We need the main body of a sealed, evacuated heat barrier that lies in a furnace tube of 190.5 mm bore. It closes the cold end and carries everything else. Take its outer cold face and its axis as datum.

- **Cap:** joins gas-tight at 56 mm behind the face, on a rim 185 mm outside and 171 mm inside.
- **Insulating disc:** 169 mm across, 35 mm thick, front edge rounded to 12 mm. It is pressed against the inside of the cold end; a springy pad behind it takes up length.
- **Handle:** two 10 mm round legs, 35 mm either side of the axis, ending 3 mm in front of the face. Either may be pulled outwards with up to 200 N. The handle's bar crosses 30 mm in front of the face.

The finished body is pumped out and sealed through the middle of this face. It then bears 1.2 bar from outside, at up to 1,000 °C lasting and 1,100 °C briefly, in clean process gas. 200 a year.

Heat, cleanliness and a gas-tight joint all point to fused quartz. I start from heavy tube, 185 mm with a 7 mm wall to match the cap's rim, and close it flat on the glass lathe round a pumping stem.

The cold face is 10 mm thick. The 7 mm wall holds its rim only in part, so the factor for its middle lies between 0.44 (clamped) and 1.19 (free to tilt), at about 0.6: 0.6 × 0.12 × (85.5/10)² gives 5.3 MPa, against 6.8 allowed. The stem's hole would about double that, so its 3 mm throat opens inwards with a 6 mm radius. Tipped off, it leaves solid glass to 2 mm below the face and a pip 1.5 mm high, well clear of the handle's bar.

The shoulder is 20 mm outside and 12 mm inside. The inside radius suits the disc's edge, and the glass thickens from 7 to 10 mm without a step.

For the handle I build up two feet from rod, 10 mm across and 3 mm high. A 3 mm radius spreads each to 16 mm at the face, so the pull meets no notch.

The part in OpenSCAD (millimetres):

```openscad
// Shell. Heavy quartz tube, gathered and closed flat at the cold end. The cold face is z = 0, the mouth below.

$fn = 240;

BODY_D = 185;
BODY_L = 73;
SHOULDER_R = 20;
WALL = 7;
COLD_FACE_T = 10;
COVE_R = 12; // inside the shoulder
CAP_L = 17;
CAVITY_D = BODY_D - 2 * WALL;
PIP_D = 10;
PIP_H = 1.5;
PIP_R = 2;
THROAT_D = 3; // what stays of the stem's bore
FLARE_R = 6; // keeps the throat from being a notch
SEAL_DEPTH = 2; // fused solid this far under the face
SEAL_R = 1;
HANDLE_W = 80;
ROD_D = 10;
FOOT_R = 3; // weld fillet under each leg, built up on the shell beforehand
LEG_X = (HANDLE_W - ROD_D) / 2;
SHELL_L = BODY_L - CAP_L;

eps = 0.01;

// points along an arc, from angle a to angle b
function arc(centre, r, a, b, steps = 24) =
    [for (i = [0:steps]) let (t = a + (b - a) * i / steps)
        centre + r * [cos(t), sin(t)]];

module shell() {
    pip_t = PIP_R * tan(45 / 2); // from the pip's sharp corners to the ends of their fillets
    rotate_extrude()
        polygon(concat(
            [[BODY_D / 2, -SHELL_L]],
            arc([BODY_D / 2 - SHOULDER_R, -SHOULDER_R], SHOULDER_R, 0, 90),
            // pip, with 45 degree sides
            arc([PIP_D / 2 + pip_t, PIP_R], PIP_R, 270, 225),
            arc([PIP_D / 2 - PIP_H - pip_t, PIP_H - PIP_R], PIP_R, 45, 90),
            [[0, PIP_H]],
            // the blind throat under it
            [[0, -SEAL_DEPTH]],
            arc([THROAT_D / 2 - SEAL_R, -SEAL_DEPTH - SEAL_R], SEAL_R, 90, 0),
            arc([THROAT_D / 2 + FLARE_R, -COLD_FACE_T + FLARE_R], FLARE_R, 180, 270),
            // cavity
            arc([CAVITY_D / 2 - COVE_R, -COLD_FACE_T - COVE_R], COVE_R, 90, 0),
            [[CAVITY_D / 2, -SHELL_L]]
        ));
}

module foot() {
    rotate_extrude()
        polygon(concat(
            [[0, -eps], [ROD_D / 2 + FOOT_R, -eps]],
            arc([ROD_D / 2 + FOOT_R, FOOT_R], FOOT_R, 270, 180),
            [[0, FOOT_R]]
        ));
}

union() {
    shell();
    // feet of the handle
    for (x = [-LEG_X, LEG_X])
        translate([x, 0, 0])
            foot();
}
```
